End panel for the filter bag of a pool robot; one at each end, 40,000 a year. Dirty water rises through a frame into the bag and leaves through the cloth, 5 l/s in all. Grit of 0.15 mm must stay inside.

Datum: the frame's top face (z 0) and the robot's centre (x 0, y 0).
- Frame: opening 218 × 218 mm, with a thin flange for sewing out to y 119.6.
- Motor cover above the middle: underside at z 15.5 for x ±27, its sides rising to x ±65 at z 62.5.
- Lid's inside: slopes from x 95, z 53.5 to x 115, z 30, on both sides.
- Foam block: starts at y 122.8, from z 6.5 upward.
- Top cloth: runs along y, 222 mm between the end panels, and is sewn along your upper edge. Its length is cut to suit your outline.

The bag is rinsed and turned inside out by hand.

More cloth means slower flow through it, so the panel fills the room on both sides of the motor cover. Its outline has two lobes, 53 mm high, joined by a valley at 10 mm. That leaves about 5 mm under the cover once the top cloth is on.

The material is polyester mesh of 100 micron, finer than the 0.15 mm grit and soft enough to turn inside out.

At its foot the panel is about 224 mm wide and stands at y 111, just outside the frame's opening. There a hem turns outward, flat on the frame, and reaches the whole sewing flange.

The lobes' corners are rounded to about 12 mm, so that the top cloth can be led round them under the needle. The panel is cut flat by laser, which also seals the edges of the mesh, and the hem is folded before sewing. Along the curved upper edge the flat cut reaches 6 mm past the seam line; cut at the line itself, the mesh would leave the needle nothing to hold. This allowance turns outward, under the top cloth's own 6 mm, so that no loose edge catches dirt inside the bag. It ends at y 117, 5.8 mm short of the foam block. The mesh hardly stretches, so the laser also cuts notches into the allowance at the lobes' corners and slits at the valley's two bends, all ending 2 mm short of the seam; the model leaves these out.

The model, in FreeCAD:

```python
"""Bag end, the one at +Y. Z counts from the pool's floor, so the frame's top face lies at z 70.5."""

import math
import FreeCAD as App
import Part
from FreeCAD import Vector

TRAY_X, TRAY_Y, TRAY_Z = 128, 126, 68
FRAME_T = 2.5
BAG_T = 0.5
BAG_X = 113
BAG_Y = 111
BAG_TOP = 124
BAG_MIDDLE = 81
BAG_FOLD = 2
BAG_SEAM = 6  # the allowance along the curved seam


def rounded(points, y):
    """A polygon from (x, z) corners, as a face at y; a third number rounds the corner."""
    corners = [Vector(p[0], y, p[1]) for p in points]
    stops = []
    for i, (corner, p) in enumerate(zip(corners, points)):
        if len(p) > 2:
            r = p[2]
            back = (corners[i - 1] - corner).normalize()
            ahead = (corners[(i + 1) % len(corners)] - corner).normalize()
            angle = back.getAngle(ahead) / 2
            reach = r / math.tan(angle)
            middle = corner + (back + ahead).normalize() * (r / math.sin(angle) - r)
            stops.append((corner + back * reach, middle, corner + ahead * reach))
        else:
            stops.append((corner,))
    edges = []
    for stop, following in zip(stops, stops[1:] + stops[:1]):
        if len(stop) > 1:
            edges.append(Part.Arc(*stop).toShape())
        edges.append(Part.LineSegment(stop[-1], following[0]).toShape())
    return Part.Face(Part.Wire(edges))


def prism(points, start, end):
    return rounded(points, start).extrude(Vector(0, end - start, 0))


HEM_Z = TRAY_Z + FRAME_T + BAG_T / 2
BAG_FOLDS = [(32, BAG_MIDDLE, 14), (66, BAG_TOP, 12), (92, BAG_TOP, 12), (BAG_X, HEM_Z, BAG_FOLD)]  # the cloth's middle line and its radii, from the valley out to the hem


def bag_line(shift):
    """Across the bag as the flow fills it, a lobe on each side of the motor cover: the corners of the cloth's upper face (shift 1) or lower face (-1)."""
    points = [Vector(0, BAG_MIDDLE, 0), *[Vector(x, z, 0) for x, z, _ in BAG_FOLDS], Vector(TRAY_X + 1, HEM_Z, 0)]
    ups = []
    for a, b in zip(points, points[1:]):
        along = (b - a).normalize()
        ups.append(Vector(-along.y, along.x, 0))
    half = []
    for corner, (*_, r), a, b in zip(points[1:], BAG_FOLDS, ups, ups[1:]):
        moved = corner + (a + b) * (shift * BAG_T / 2 / (1 + a.dot(b)))
        half.append((moved.x, moved.y, r - shift * math.copysign(BAG_T / 2, a.cross(b).z)))
    half.append((TRAY_X + 1, HEM_Z + shift * BAG_T / 2))
    return [(-x, *rest) for x, *rest in half[::-1]] + half


def bag_end_outline(shift=-1):
    """An end panel above its fold: it fills the cloth's section, and closes on the hem. Shift -3 gives the lower face of the allowance under the cloth."""
    *upper, (x, z, _), _ = bag_line(shift)[2:]
    (top_x, top_z, _), fold = upper[-1], HEM_Z + BAG_FOLD
    foot = x + (top_x - x) * (fold - z) / (top_z - z)
    return [(-foot, fold), *upper, (foot, fold)]


def make_hem(foot, fold):
    """The hem with its quarter bend, from the fold down and out to the tray's edge"""
    half = BAG_T / 2
    bend_y = BAG_Y + BAG_FOLD
    outer, inner = BAG_FOLD + half, BAG_FOLD - half
    diagonal = math.sqrt(0.5)

    def at(y, z):
        return Vector(-foot, y, z)

    def bend(r):
        return Part.Arc(at(bend_y - r, fold), at(bend_y - r * diagonal, fold - r * diagonal), at(bend_y, fold - r)).toShape()

    straight = Part.makePolygon([at(bend_y, HEM_Z - half), at(TRAY_Y, HEM_Z - half), at(TRAY_Y, HEM_Z + half), at(bend_y, HEM_Z + half)])
    top = Part.LineSegment(at(bend_y - inner, fold), at(bend_y - outer, fold)).toShape()
    profile = Part.Wire([bend(outer), *straight.Edges, bend(inner), top])
    return Part.Face(profile).extrude(Vector(2 * foot, 0, 0))


def make_bag_end():
    """An end panel with its hem, and the allowance that is turned out along its curved seam; the allowance's notches and slits aren't drawn"""
    outline, half = bag_end_outline(), BAG_T / 2
    foot, fold = outline[-1]
    panel = prism(outline, BAG_Y - half, BAG_Y + BAG_SEAM)
    panel = panel.cut(prism(bag_end_outline(-3), BAG_Y + half, BAG_Y + BAG_SEAM))  # the allowance
    return panel.fuse(make_hem(foot, fold)).removeSplitter()


result = make_bag_end()
Part.show(result)
```
